In a robot arm's spring balancer, a 40 mm rod slides through the can's lid while two nested springs pull it with up to 34 kN. Design the tube that keeps the rod on the can's axis. 120 a year.

Measure along the axis from the can's mouth, outward positive. The lid has a 60 mm bore from +18 to its outer face at +32, and the tube is welded in there. The inner spring leaves 138 mm inside it. The piston on the rod comes as near as -286.

Use two stock bronze bushes, 40 x 46 x 30. Friction in the pivots at both ends of the balancer tips the rod with about 34 kN x 0.1 x 45 mm = 150 N m. The rod must not touch anything but the bushes. It is greased once, for life, and swarf may settle on the outer end.

A long distance between the bushes keeps their load small. The tube is 280 mm long, from the lid's outer face to -248, which leaves 38 mm to the piston at its nearest. A wiper takes the outer 7 mm, so bush centres are 243 mm apart, and 150 N m puts 0.6 kN on each, or 0.5 MPa on 40 x 30 mm.

It is turned from S235 hollow bar, which welds well into the lid. The body is 70 mm outside, far inside the spring. A 14 mm neck just under 60 mm fits the lid's bore, and the shoulder behind it rests on the lid's inner face and sets the depth.

The bore is 42 mm and clears the rod by 1 mm all round. Each end has a 46 mm seat, 31 mm deep, with a 1 mm chamfer to lead the bush in. The outer one begins 7 mm in, behind the wiper's seat. Welding pulls the tube slightly, so all three seats are ground in line afterwards.

The wiper's seat in the outer end is 50 mm across and 7 mm deep, for a stock 40 x 50 x 7 wiper that is pressed in after the bush. With nothing to wipe it, the rod drags swarf from the outer end into the bush and the grease that must last for life. The seat leaves the neck a wall of 5 mm where it is welded. The wiper's rubber lip touches the rod, which the brief allows to the bushes alone, so the buyer must agree to that before the tube is made.

CAD program (FreeCAD, mm):

```python
"""Rod guide. With a bush in each end it holds rod and piston on the can's axis; a wiper keeps swarf out of the outer one."""

import FreeCAD as App
import Part
from FreeCAD import Vector

LID_T = 32
GUIDE_D, GUIDE_BORE, GUIDE_NECK, GUIDE_L = 70, 42, 60, 280
SPRING_SEATS = {"outer": (-26, 10), "inner": (-18, 18)}
RUNNING = 0.06
LEAD = 1  # chamfer at the mouth of a fit


def spin(profile):
    """Revolves (radius, height) corners about z."""
    points = [Vector(r, 0, z) for r, z in profile]
    face = Part.Face(Part.makePolygon(points + points[:1]))
    return face.revolve(Vector(0, 0, 0), Vector(0, 0, 1), 360)


BUSH_D = 46
BUSH_L = 30
WIPER_D, WIPER_T = 50, 7
GUIDE_END = LID_T - GUIDE_L
SHOULDER = SPRING_SEATS["inner"][1]
BUSH_MOUTH = LID_T - WIPER_T
BUSH_DEPTH = BUSH_L + 1

GUIDE_PROFILE = [
    # outside, from the neck down
    (GUIDE_NECK / 2 - LEAD, LID_T),
    ((GUIDE_NECK - RUNNING) / 2, LID_T - LEAD),
    ((GUIDE_NECK - RUNNING) / 2, SHOULDER),
    (GUIDE_D / 2, SHOULDER),
    (GUIDE_D / 2, GUIDE_END),
    # inner bush seat
    (BUSH_D / 2 + LEAD, GUIDE_END),
    (BUSH_D / 2, GUIDE_END + LEAD),
    (BUSH_D / 2, GUIDE_END + BUSH_DEPTH),
    # bore
    (GUIDE_BORE / 2, GUIDE_END + BUSH_DEPTH),
    (GUIDE_BORE / 2, BUSH_MOUTH - BUSH_DEPTH),
    # outer bush seat
    (BUSH_D / 2, BUSH_MOUTH - BUSH_DEPTH),
    (BUSH_D / 2, BUSH_MOUTH - LEAD),
    (BUSH_D / 2 + LEAD, BUSH_MOUTH),
    # wiper seat
    (WIPER_D / 2, BUSH_MOUTH),
    (WIPER_D / 2, LID_T - LEAD),
    (WIPER_D / 2 + LEAD, LID_T),
]

guide = spin(GUIDE_PROFILE)

result = guide
Part.show(result)
```
